The sides of a sliding carriage are open below its top plate, and chips and fingers can get at the guide blocks. Close that gap on each side.

Measure y from the track's centre line, z from the bench, x from the carriage's middle. The plate's underside is at z = 63 and its edge at y = 100. It has M4 threads, 12 deep, at x = -120, 0 and 120, y = 94. The guide blocks reach out to y = 87. End walls stand at x = ±161. The fixed bed's top is at z = 36 and passes below at 1 m/s. On one side a sensor flag hangs straight down from the plate's edge, so nothing may stand out past it.

No load but a knock. Make it cheap: 600 a year.

The gap is a plain rectangle, so flat bar fills it with almost no work: 25 × 10 mm 6061, sawn to 321 mm, which leaves 0.5 mm to each end wall.

Hung from z = 63, the 25 mm bar ends at 38, 2 mm above the bed. The 10 mm thickness lies between y = 89 and 99. That clears the guide blocks by 2 mm and stays 1 mm inside the plate's edge, so the flag hangs free.

The screws go up through the bar's height from below, where they don't show. Counterbores 5 mm deep sink the M4 heads clear of the moving gap. That leaves 20 mm of bar, so an M4 × 30 has 10 mm of thread in the plate. Drilling is the only machining after the saw. The bar is anodised dark grey.

The part in CadQuery (millimetres):

```python
"""Skirt. x and z are the brief's; y runs outward from the bar's inner face, which hangs 89 from the track's centre line."""

import cadquery as cq

CARRIAGE_L = 346
APRON_T = 12
PLATE_Z = 63
SKIRT_T = 10
SKIRT_H = 25
SMALL_SINK = 5
SKIRT_L, SKIRT_SCREWS = CARRIAGE_L - 2 * APRON_T - 1, (-120, 0, 120)
CLEAR = {3: 3.4, 4: 4.5, 5: 5.5, 6: 6.6, 8: 9}
SINK = {3: 6.5, 4: 8, 5: 10, 6: 11, 8: 15}


def counterbored(points, size, sink):
    """Clearance holes with room for a cap screw's head, at the current locations."""
    return points.cboreHole(CLEAR[size], SINK[size], sink)


skirt = (
    cq.Workplane("XY", origin=(0, 0, PLATE_Z - SKIRT_H))
    .box(SKIRT_L, SKIRT_T, SKIRT_H, centered=(True, False, False))
    .faces("<Z")
    .workplane(origin=(0, SKIRT_T / 2, PLATE_Z - SKIRT_H))
    .pushPoints([(x, 0) for x in SKIRT_SCREWS])
)
skirt = counterbored(skirt, 4, SMALL_SINK)

result = skirt
```
